- We need 12 a year of the piece that closes the front of a press actuator's housing and braces it.
- Datum: the housing's foot, on its middle line.
- Two steel side plates, 45 thick and centred at ±122.5, stand 960 high. Their front edges have M20 threads, 42 deep, at heights 251 and 496.
- The housing is 290 wide, and a top plate of the same width lies on the side plates. It must bear on them alone; a foam strip 3 mm thick seals the gap to this piece and wants squeezing by a third.
- The drive's reaction, up to 570 N m about the vertical axis, enters the side plates between heights 170 and 670.
- One fitter lifts it off for service, so 25 kg at most. Workshop dust outside, grease inside.

The length follows from the seal. A 3 mm strip squeezed by a third leaves 2 mm, so the cover is 958 mm long under a 960 mm housing, and the top plate never touches it.

It is more than a lid: the drive's torque tries to shift the two side plates in opposite directions, and a thick plate clamped across them resists that. Four M20 screws do the clamping, within the stretch where the torque enters. I make it 30 mm thick, so a 21 mm deep counterbore hides each head and still leaves 9 mm under it.

In steel that plate would weigh 65 kg. In aluminium it is 958 × 290 × 30 mm × 2.7 g/cm³ = 22.5 kg, which one fitter can lift. It is milled from plate, drilled and painted, with no other features.

The model, in build123d:

```python
"""Front cover, lying down: x runs up the housing from its foot, y across from its middle line, and the outer face is up."""

from collections import defaultdict
from typing import NamedTuple
from build123d import *

Z = Vector(0, 0, 1)
ON = (Align.CENTER, Align.CENTER, Align.MIN)


class Bore(NamedTuple):
    """A hole that enters at a point; a tapped one is drawn at its major diameter."""
    at: Vector
    along: Vector
    d: float
    depth: float
    kind: str = "drill"  # drill, tap, ream, or cone for a blind hole that ends in the drill's point
    through: bool = True
    seat: tuple = (0, 0)  # counterbore: diameter and depth
    sink: float = 0  # countersink diameter
    pitch: float = 0  # of a fine thread


CLEARANCE = {3: 3.4, 4: 4.5, 5: 5.5, 6: 6.6, 8: 9, 10: 11, 12: 13.5, 16: 17.5, 20: 22}
COUNTERBORE = {8: 15, 10: 18, 12: 20, 16: 26, 20: 33}
DRILL_POINT = 0.3  # height of a 118 degree point, in diameters


def clear(size, points, along, depth, sunk=False):
    seat = (COUNTERBORE[size], size + 1) if sunk else (0, 0)
    return [Bore(Vector(p), along, CLEARANCE[size], depth, seat=seat) for p in points]


def grid(xs, ys, z):
    return [(x, y, z) for x in xs for y in ys]


def both(size):
    return (-size, size)


GRIND = 0.5  # off each face of the crown, the press's 80 plate that carries the housing
CROWN_T, CROWN_UNDER = 80 - 2 * GRIND, 2320
CROWN_TOP = CROWN_UNDER + CROWN_T
HOUSING_W = 290
HOUSING_TOP = CROWN_TOP + 1000
FLANGE_T = 40
HOUSING_FOOT = CROWN_TOP + FLANGE_T
HOUSING_L = HOUSING_TOP - HOUSING_FOOT
SIDE_T = 45
COVER_T = 30
COVER_L = HOUSING_L - 2
SIDE_X = (HOUSING_W - SIDE_T) / 2
COVER_SCREW_ZS = (2690, 2935)
COVER_HOLES = clear(20, grid([z - HOUSING_FOOT for z in COVER_SCREW_ZS], both(SIDE_X), COVER_T), -Z, COVER_T, sunk=True)


def facing(point, z, x=None):
    return Plane(origin=Vector(point), z_dir=z, x_dir=x).location


def drill(holes):
    patterns = defaultdict(list)
    for hole in holes:
        patterns[hole.d, hole.depth, hole.kind, hole.seat, hole.sink].append(facing(hole.at, hole.along))
    for (d, depth, kind, seat, sink), places in patterns.items():
        with Locations(*places):
            Cylinder(d / 2, depth, align=ON, mode=Mode.SUBTRACT)
            if seat[0]:
                Cylinder(seat[0] / 2, seat[1], align=ON, mode=Mode.SUBTRACT)
            if sink:
                Cone(sink / 2, 0, sink / 2, align=ON, mode=Mode.SUBTRACT)
            if kind == "cone":
                with Locations((0, 0, depth)):
                    Cone(d / 2, 0, DRILL_POINT * d, align=ON, mode=Mode.SUBTRACT)


def block(xs, ys, zs, mode=Mode.ADD):
    with Locations((sum(xs) / 2, sum(ys) / 2, sum(zs) / 2)):
        Box(xs[1] - xs[0], ys[1] - ys[0], zs[1] - zs[0], mode=mode)


holes = COVER_HOLES

with BuildPart() as plate:
    block((0, COVER_L), both(HOUSING_W / 2), (0, COVER_T))
    drill(holes)

result = plate.part
```
